Storage totes stand on a low steel rack whose top frame is only 30 mm deep, and four bearers in that frame hold them up, which makes 2,400 bearers a year. Each runs lengthwise, 175 mm from the rack's centre line, between a cross tube whose face is 15 mm from the rack's middle and an end tube whose inner face is 320 mm from it, both 30 mm square. With 300 kg set 100 mm off centre, one bearer takes about 1.2 kN spread along it while the rack stands on its legs; a robot's flat deck lifts the same frame from below, in a dry hall.

Top and bottom both have to lie flush with the frame, since totes rest above and a flat deck lifts from below. That sets the depth at 30 mm, and square tube of the frame's own size gives it with plain butt joints.

The length is 320 - 15 = 305 mm, sawn square at both ends and welded in. No holes or notches are needed.

A 1.5 mm wall of S235 is ample. Taken as simply supported, the bearer sees 1,200 x 305 / 8 = 46 N m; the section modulus of about 1,470 mm³ turns that into 31 MPa. Thinner tube would hold the load too, but is easily burnt through when welded. The 3 mm outer corner radius leaves no sharp edge under the totes or on the deck.

The model, in CadQuery:

```python
"""Rack bearer."""

import cadquery as cq

RACK_L = 700
TUBE, TUBE_WALL, TUBE_R = 30, 1.5, 3

length = (RACK_L - 3 * TUBE) / 2
bore = TUBE - 2 * TUBE_WALL

tube = cq.Workplane("YZ").rect(TUBE, TUBE).extrude(length / 2, both=True).edges("|X").fillet(TUBE_R)
cavity = cq.Workplane("YZ").rect(bore, bore).extrude(length / 2, both=True).edges("|X").fillet(TUBE_R - TUBE_WALL)

result = tube.cut(cavity)
```
